We need 200,000 covers a year for a small indoor floor robot; the cover is what the buyer sees, and someone may press on its middle with 100 N. Measured from the robot's centre on the floor, its edge is at z 12 mm, 0.2 mm above the rim of a chassis 164.6 mm across with a lip of 80.9 mm radius up to z 13.6, and is held by 2.3 x 8 mm screws from below, at radius 72 and 63, 117, 154, 206, 270 and 334°, whose seats end at z 24 and tips at z 30.4. A collar round each seat, 5 mm wide inside, rises to z 25. On the +y side it clears a drawer front 40 mm wide and 16.8 high, and lets out air from a duct 36 mm wide between z 19.6 and 29.5; inside, it clears a motor end 10 mm across at (3, 12), z 52.6, and a gear housing 42.7 high at radius 58, all within 185 mm across and 65 mm high.

A shallow crown of 170 mm radius running into a 38 mm shoulder clears the motor and the gear housing at a height of 56 mm. The widest line is the bottom edge, where the skirt already leans 2.6 degrees, so the mould's two halves release all but the air slots. White ABS, 1.8 mm thick, takes a good surface.

Six posts stand on the chassis and take in 6.4 mm of each screw, its point included. Each is only 4.6 mm across, and its hole runs 0.3 mm into the skin, so that the outside does not sink. Thin ribs tie the posts to the shoulder.

Ten slots, 1.6 x 10 mm, let the air out and keep fingers off. They all point along y, so one slide forms them. The drawer's notch leaves 0.3 mm above its front.

A 100 N point load moves the middle by about 1 mm. The motor's end lies 7 to 17 mm off the middle: its near edge is 1.4 mm under the cover, and its far edge 0.7 mm, where the dip has shrunk to about 0.3 mm. The same point load right over the motor would dip 1 mm there and touch it. That needs a test with a real palm; if it touches, the cover must be 1 mm higher.

The part in build123d (millimetres):

```python
"""Dome."""

import math
from build123d import *

def polar(r, angle, about=(0, 0)):
    return about[0] + r * math.cos(math.radians(angle)), about[1] + r * math.sin(math.radians(angle))


DRAFT = 0.7
PILOT = 1.9
SOCKET_H = 1
RADIUS, HEIGHT = 82.5, 56
CROWN_R, SHOULDER_R = 170, 38
SHOULDER_X = RADIUS - SHOULDER_R
SHOULDER_Z = HEIGHT - CROWN_R + math.sqrt((CROWN_R - SHOULDER_R) ** 2 - SHOULDER_X**2)
DOME_WALL = 1.8
SEAM_Z = 12
SLOTS, SLOT_PITCH, SLOT_W, SLOT_Z = 10, 3.7, 1.6, (19.6, 29.6)
LIP_OUT = 80.9
LIP_PLAY = 0.65
LIP_Z = 13.6
SHELL_SCREWS = [polar(72, angle) for angle in (63, 117, 154, 206, 270, 334)]
SHELL_Z, POST = 24, 4.6  # where the dome's posts stand on the base's wells
DRAWER_W = 40
DRAWER_TOP = 16.8
DRAWER_PLAY = 0.3
TUNNEL_W = DRAWER_W + 2 * DRAWER_PLAY
UP = (Align.CENTER, Align.CENTER, Align.MIN)
CUT, KEEP = Mode.SUBTRACT, Mode.INTERSECT
MIDDLE = [(0, 0)]


def peg(spots, d, z0, z1, mode=Mode.ADD, taper=DRAFT):
    """Round bosses or holes, d across at z0 and narrowing toward z1."""
    radii = [d / 2, d / 2 - abs(z1 - z0) * math.tan(math.radians(taper))]
    with Locations(*[(x, y, min(z0, z1)) for x, y in spots]):
        if taper:
            return Cone(*(radii if z1 > z0 else radii[::-1]), abs(z1 - z0), align=UP, mode=mode)
        return Cylinder(d / 2, abs(z1 - z0), align=UP, mode=mode)


def rise(outline, z0, z1, mode=Mode.ADD, taper=DRAFT):
    """An outline set at z0, extruded to z1 and drafted so that it narrows on the way."""
    start = Plane((0, 0, z0), z_dir=(0, 0, z1 - z0))
    blocks = [Solid.extrude(Pos(0, 0, z0) * face, (0, 0, z1 - z0)) for face in outline.faces()]
    if taper:
        blocks = [block.draft(block.faces() - block.faces().filter_by(Plane.XY), start, taper) for block in blocks]
    return add(blocks, mode=mode)


def oblong(spots, w, l, r=0):
    with BuildSketch() as outline:
        with Locations(*spots):
            RectangleRounded(w, l, r) if r else Rectangle(w, l)
    return outline.sketch


def pad(spots, w, l, z0, z1, r=0, mode=Mode.ADD, taper=DRAFT):
    """Oblong pads or pockets, w by l at z0 and narrowing toward z1."""
    return rise(oblong(spots, w, l, r), z0, z1, mode, taper)


def lead_in(spots, d, z, way, size=0.3, mode=CUT):
    """Chamfers the mouths of holes that run from z up (way 1) or down (way -1)."""
    peg(spots, d + 2 * size, z, z + way * (size + 0.05), mode, 45)


def pilot(spots, z0, z1, mode=CUT):
    peg(spots, PILOT, z0, z1, mode, 0.55)
    lead_in(spots, PILOT, z0, 1 if z1 > z0 else -1, mode=mode)


def arm(a, b, width):
    """A round-ended strip from a to b."""
    with BuildSketch() as outline:
        SlotCenterPoint(((a[0] + b[0]) / 2, (a[1] + b[1]) / 2), b, width)
    return outline.sketch


def dome_body(inset=0.0):
    """The dome as a solid, smaller by inset: a shallow crown that runs tangent into the shoulder."""
    blend = math.degrees(math.acos(SHOULDER_X / (CROWN_R - SHOULDER_R)))
    start = math.degrees(math.asin((SEAM_Z - SHOULDER_Z) / (SHOULDER_R - inset)))
    with BuildPart() as body:
        with BuildSketch(Plane.XZ):
            with BuildLine():
                shoulder = CenterArc((SHOULDER_X, SHOULDER_Z), SHOULDER_R - inset, start, blend - start)
                crown = CenterArc((0, HEIGHT - CROWN_R), CROWN_R - inset, blend, 90 - blend)
                Polyline(crown @ 1, (0, SEAM_Z), shoulder @ 0)
            make_face()
        revolve(axis=Axis.Z)
    return body.part


def exhaust_slots():
    with BuildSketch(Plane.XZ.offset(-70)) as slots:
        with Locations((0, sum(SLOT_Z) / 2)), GridLocations(SLOT_PITCH, 0, SLOTS, 1):
            SlotOverall(SLOT_Z[1] - SLOT_Z[0], SLOT_W, rotation=90)
    return slots.sketch


with BuildPart() as posts:
    peg(SHELL_SCREWS, POST, SHELL_Z, 42, taper=-0.55)
    for x, y in SHELL_SCREWS:
        rise(arm((x, y), (1.15 * x, 1.15 * y), 1), SHELL_Z + SOCKET_H + 0.5, 42, taper=-0.55)
    add(dome_body(DOME_WALL / 2), mode=KEEP)
with BuildPart() as cores:  # they follow the skin, so that it does not sink over the posts
    pilot(SHELL_SCREWS, SHELL_Z, 42, Mode.ADD)
    add(dome_body(DOME_WALL - 0.3), mode=KEEP)
with BuildPart() as dome:
    add(dome_body())
    add(dome_body(DOME_WALL), mode=CUT)
    peg(MIDDLE, 2 * (LIP_OUT + LIP_PLAY), SEAM_Z, LIP_Z + 0.3, CUT, 2)  # rebate for the base's lip
    add(posts.part)
    add(cores.part, mode=CUT)
    pad([(0, RADIUS)], TUNNEL_W + 0.2, 16, SEAM_Z - 1, DRAWER_TOP + DRAWER_PLAY, mode=CUT, taper=1)  # notch over the drawer
    extrude(exhaust_slots(), -15, mode=CUT)

result = dome.part
```
